- Shuts the gear room in the side of a robot's wrist, keeping grease in and splashes out (IP54).
- Datum: the upper gear's axis; x across, distances down positive.
- Opening: 78 mm wide with round ends, from -39 to 143 mm, in a flat machined face 104 mm wide.
- Six M5 threads: at x = ±38, 32 mm above and 136 mm below the datum; at x = ±45, 52 mm below.
- A 1 mm rubber gasket lies between. Shaft screws end 2 mm under the face.
- Fresh grease goes in here through an M6 nipple with 5 mm of thread. Air must escape meanwhile, through a hole then shut by an M6 plug 6 mm long.
- It rides on the end of the arm, so weight counts.
- 600 a year.

Nothing inside stands above the face, so a flat plate will do. It is aluminium 6061-T6 for its weight, laser-cut with its six screw holes, then tapped.

The two M6 fittings set the thickness. At 6.35 mm the plate holds the whole 6 mm plug and the nipple's 5 mm, so neither reaches in toward the gears. It is also stiff enough to press the gasket between screws up to 84 mm apart.

The nipple sits low, 78 mm below the datum and 24 mm to the side. The vent is near the top, 31 mm above the datum. Grease then fills the room from below and pushes the air out ahead of it. While the vent is open, the gun cannot build up pressure against the seals.

The outline is 103 x 208 mm with 23 mm corners, just inside the machined face.

The model, in FreeCAD:

```python
"""Leg cover."""

import FreeCAD as App
import Part
from FreeCAD import Vector

CLEARANCE = {4: 4.5, 5: 5.5, 6: 6.6, 8: 9, 10: 11, 12: 13.5, 16: 17.5, 20: 24}


def corners_of(width, height, about=(0, 0)):
    return [(about[0] + u * width / 2, about[1] + v * height / 2) for u, v in ((1, 1), (-1, 1), (-1, -1), (1, -1))]


LEG_MODULE = 2
LEG_TEETH = 26
LEG_STEP = LEG_MODULE * LEG_TEETH
LEG_COVER_SCREWS = corners_of(76, 168, (0, LEG_STEP)) + [(-45, LEG_STEP), (45, LEG_STEP)]

IDLER = (0, LEG_STEP)
COVER_T = 6.35


def plate(rim, middle, thickness):
    """A plate with rounded corners; rim is (width, height, corner radius) about middle."""
    width, height, r = rim
    box = Part.makeBox(width, height, thickness, Vector(middle[0] - width / 2, middle[1] - height / 2, 0))
    upright = [e for e in box.Edges if e.BoundBox.ZLength > thickness / 2]
    return box.makeFillet(r, upright)


def drilled(d, top, floor, spots):
    """Cylinders of diameter d from floor to top, one at each spot."""
    return [Part.makeCylinder(d / 2, top - floor, Vector(x, y, floor)) for x, y in spots]


LEG_NIPPLE, LEG_VENT = (24, 1.5 * LEG_STEP), (0, -31)

cover = plate((103, 208, 23), IDLER, COVER_T)
screw_holes = drilled(CLEARANCE[5], COVER_T + 1, -1, LEG_COVER_SCREWS)
tapped_holes = drilled(6, COVER_T + 1, -2, [LEG_NIPPLE, LEG_VENT])  # M6

result = cover.cut(screw_holes + tapped_holes)
Part.show(result)
```
